In a circuit breaker, this part passes a toggle's upward push of 350 N to the arm that closes the contacts. It travels 30 mm. Datum: the toggle's upper pin; x right, y back, z up.

- Pin 6 mm, between two links 6.4 mm apart.
- A steel plate at y 15 guides it. A shoe behind the plate is screwed on from the back with two M3 at z 12 and 19.
- The arm comes from behind. It is 6 thick, with a round nose of 12 mm at z 37; it swings 14.5° up and down, and its nose wanders 1 mm either way in depth.
- An indicator is screwed on top at z 49: two M3 at x ±4.
- Raised, it must also hold a lightly sprung catch (2 N) folded, with an edge in the toggle's plane from x 49.5, z 25 to x 58.7, z 34.
- Raised, it must clear a 5 mm post at x 29.4, z 12.4, which reaches from behind to y 1.2, and a 10 mm pin across the toggle's plane at x 64.5, z 34.5. Both lie higher above the datum when it is lowered.
- Lowered, it must clear an 11 mm post across the toggle's plane at x 59.5, z 10.
- 4,000 a year.

The part needs a stout guided body and a thin horn reaching almost 59 mm to one side. Milled from solid, more than four fifths of the block would become chips, so it is investment cast in steel and only the working faces are finished.

The body is 14 wide and 18.8 deep. A 6 mm tongue below it fits between the links; the pin presses there with 350 / (6 × 6) = 10 MPa.

The nose works in a broached window 8 wide and 12.1 high: close in height, so little lift is lost, but open in depth for the nose's wander. Behind it an 8 mm slot runs out at the top and leaves room for the arm to swing. Cheeks of 3 × 18.8 mm remain on each side.

The back is ground and runs 0.2 mm from the plate. The horn only resists a light spring, so 3 mm is thick enough. It dips to pass 4.5 mm under the 5 mm post, and its tip stays 0.8 mm from the pin. Its underside slopes, and with the part lowered is 2.2 mm from the 11 mm post. Holes are reamed or tapped after casting.

CAD program (build123d, mm):

```python
"""Slider."""

from math import cos, radians, sin
from build123d import *

def polar(centre, radius, angle):
    return (centre[0] + radius * cos(radians(angle)), centre[1] + radius * sin(radians(angle)))


def seen_from(origin, point):
    return (point[0] - origin[0], point[1] - origin[1])


RUN = 0.05
TRACK_PLAY = 0.4
PIN_D = 6
SHAFT_AT = (41, 257)
SHAFT_SWING = 29
DRIVE_ARM_R, DRIVE_ARM_T, NOSE_D, DRIVE_ARM_OPEN = 60, 6, 12, 180 + SHAFT_SWING / 2
NOSE_AT = polar(SHAFT_AT, DRIVE_ARM_R, DRIVE_ARM_OPEN)
PLATE_T = 3
REAR_FACE = -PLATE_T
HANDLE_AT = (-6.5, 276)
MID_Y = -18
CORE_T = 6
SLIDER_X = -45
SLIDER_DROP = 37
SLIDER_STROKE = 2 * (SHAFT_AT[1] - NOSE_AT[1])
SLIDER_PIN = (SLIDER_X, NOSE_AT[1] - SLIDER_DROP)
SLIDER_H = SLIDER_DROP + 12
SHOE_SCREW_ZS = (12, 19)
FLAG_SCREW_X = 4
SLIDER_HALF = 7
HORN_T, HORN_RIM = 3, [(-32, -23), (-21, -35.5, 6), (-2, -35.5, 6), (11, -21, 6), (11, -16.3, 0.5), (15, -15.2, 3.5), (20.2, -7, 0.4), (20.2, -20, 6), (1, -42.5, 10), (-24, -42.5, 10), (-32, -32.5)]


def block(x0, x1, y0, y1, z0, z1, mode=Mode.ADD):
    with Locations(((x0 + x1) / 2, (y0 + y1) / 2, (z0 + z1) / 2)):
        Box(abs(x1 - x0), abs(y1 - y0), abs(z1 - z0), mode=mode)


def span(u0, u1, v0, v1, radius=0, mode=Mode.ADD):
    with Locations(((u0 + u1) / 2, (v0 + v1) / 2)):
        if radius:
            RectangleRounded(abs(u1 - u0), abs(v1 - v0), radius, mode=mode)
        else:
            Rectangle(abs(u1 - u0), abs(v1 - v0), mode=mode)


def rounds(plane, diameter, length, *points, mode=Mode.SUBTRACT, taper=0):
    """Bores, or bosses, from a plane along its normal."""
    with BuildSketch(plane) as circles:
        with Locations(*points):
            Circle(diameter / 2)
    extrude(circles.sketch, length, taper=taper, mode=mode)


def outline(*corners):
    """A face through corners (u, v), or (u, v, radius) where they are rounded."""
    points = [c[:2] for c in corners]
    area = sum(a[0] * b[1] - a[1] * b[0] for a, b in zip(points, points[1:] + points[:1]))
    with BuildSketch() as face:
        Polygon(*(points if area > 0 else points[::-1]), align=None)
        for u, v, radius in (c for c in corners if len(c) == 3):
            fillet(face.vertices().sort_by_distance((u, v, 0))[0], radius)
    return face.sketch


def facing_front(y):
    """The plane of (x, z) at this depth; its normal points at the operator."""
    return Plane.XZ.offset(-y)


SLIDER_FRONT, SLIDER_BACK, SLIDER_WINDOW, FLAG_THREAD = -4, REAR_FACE - MID_Y - TRACK_PLAY / 2, (DRIVE_ARM_T + 2, NOSE_D + 2 * RUN), 4.5


def slider_casting(stock=0):
    """About the toggle's upper pin, on the linkage's middle plane; the drive arm's nose works in its window.

    While the breaker is closed its horn holds the closing catch folded, so that the handle turns idly and can't draw the contacts apart.
    """
    with BuildPart() as slider:
        with BuildSketch(Plane.XZ):
            with Locations(seen_from((SLIDER_X, SLIDER_PIN[1] + SLIDER_STROKE), HANDLE_AT)):
                add(outline(*HORN_RIM))
        extrude(amount=HORN_T / 2, both=True)
        block(-SLIDER_HALF, SLIDER_HALF, SLIDER_FRONT, SLIDER_BACK + stock, 8.5, SLIDER_H)
        with BuildSketch(Plane.XZ):
            Circle(SLIDER_HALF)
            span(-SLIDER_HALF, SLIDER_HALF, 0, 9)
        extrude(amount=CORE_T / 2, both=True)
        with BuildSketch(Plane.XZ):
            with Locations((0, SLIDER_DROP)):
                RectangleRounded(*[size - 2 * stock for size in SLIDER_WINDOW], 1)
        extrude(amount=SLIDER_BACK, both=True, mode=Mode.SUBTRACT)
        with BuildSketch(facing_front(-SLIDER_FRONT)):
            span(-SLIDER_WINDOW[0] / 2, SLIDER_WINDOW[0] / 2, SLIDER_DROP - 13, SLIDER_H + 3, 2)
        extrude(amount=-SLIDER_BACK, mode=Mode.SUBTRACT)
    return slider.part


with BuildPart() as slider:
    add(slider_casting())
    rounds(facing_front(CORE_T / 2), PIN_D, CORE_T, (0, 0))
    rounds(facing_front(SLIDER_BACK), 3, SLIDER_BACK - SLIDER_FRONT, *[(0, z) for z in SHOE_SCREW_ZS])
    rounds(Plane.XY.offset(SLIDER_H), 3, -FLAG_THREAD, (-FLAG_SCREW_X, 0), (FLAG_SCREW_X, 0))

result = slider.part
```
